Inside a dust collector, one plate parts the dusty space below from the clean space above, and four filter cartridges hang from it. Datum: the box's middle.

- Inner walls: x = ±147, y = -165.5 and y = 168.5. The corner at +x, -y has an inside radius of 4. The plate is welded in all round.
- Cartridges stand at x = ±70, y = ±80. Each has a 110 mm body, a round flange of 124, and two lugs, 148 over their ends, with M6 screws 132 apart. Flange and lugs are 4 thick. You may turn each cartridge as you like.
- A 10 mm sensing tube passes at (135, 143).
- Load: 50 mbar across the plate, about 0.5 kN, and 1.1 kg per cartridge.

Screws go in from above only. Build rate: 40 a year.

The lugs are the difficulty. They measure 148 mm over their ends. Along x the cartridges stand 140 mm apart, so lugs turned that way would collide. Along y they would fit, but with neighbouring screws only 28 mm apart. I turn every cartridge by 45°, mirrored from one to the next, and put the eight screw holes on those diagonals, at least 46 mm apart.

Since nobody can hold a nut below, the holes are tapped M6. That sets the thickness: 6 mm of S235 gives one diameter of thread. A 3 mm sheet would hold only three turns.

The four openings are 111 mm, half a millimetre clear round each body, and leave a seat 6.5 mm wide under the flange. The narrowest web between them is 29 mm. The outline fills the box, with one corner rounded to 4 mm to follow the folded wall. It is one laser cut, then tapping.

CAD program (FreeCAD, mm):

```python
"""Filter plate."""

import math
import FreeCAD as App
import Part
from FreeCAD import Vector

SKIN, SKIN_R = 3, 4  # the box's walls and their inside bend radius
BIN_W = 300
BIN_DEEP = 337
FILTER_D = 110
FILTER_GRID = (140, 160)
FILTER_PLATE_T = 6
SENSE_HOLES = [(135, 143), (121, 153)]
SENSE_D = 10


def span(size, middle=0):
    return middle - size / 2, middle + size / 2


def grid(dx, dy, x=0, y=0):
    return [(u, v) for u in span(dx, x) for v in span(dy, y)]


def ring(pcd, count, start=0, x=0, y=0):
    angles = [math.radians(start + 360 * k / count) for k in range(count)]
    return [(x + pcd / 2 * math.cos(a), y + pcd / 2 * math.sin(a)) for a in angles]


def holes(d, points):
    """Cylinders for round holes through the plate."""
    return [Part.makeCylinder(d / 2, FILTER_PLATE_T + 2, Vector(px, py, -FILTER_PLATE_T - 1)) for px, py in points]


FILTER_SCREWS = [p for x, y in grid(*FILTER_GRID) for p in ring(FILTER_D + 22, 2, 45 if x * y < 0 else 135, x, y)]

x, y = BIN_W / 2 - SKIN, BIN_DEEP / 2
plate = Part.makeBox(2 * x, 2 * y - SKIN, FILTER_PLATE_T, Vector(-x, SKIN - y, -FILTER_PLATE_T))
corner = Vector(x, SKIN - y, -FILTER_PLATE_T / 2)
plate = plate.makeFillet(SKIN_R, [e for e in plate.Edges if (e.CenterOfMass - corner).Length < 0.01])
plate = plate.cut(
    holes(FILTER_D + 1, grid(*FILTER_GRID))
    + holes(6, FILTER_SCREWS)
    + holes(SENSE_D, SENSE_HOLES[:1])
)

result = plate
Part.show(result)
```
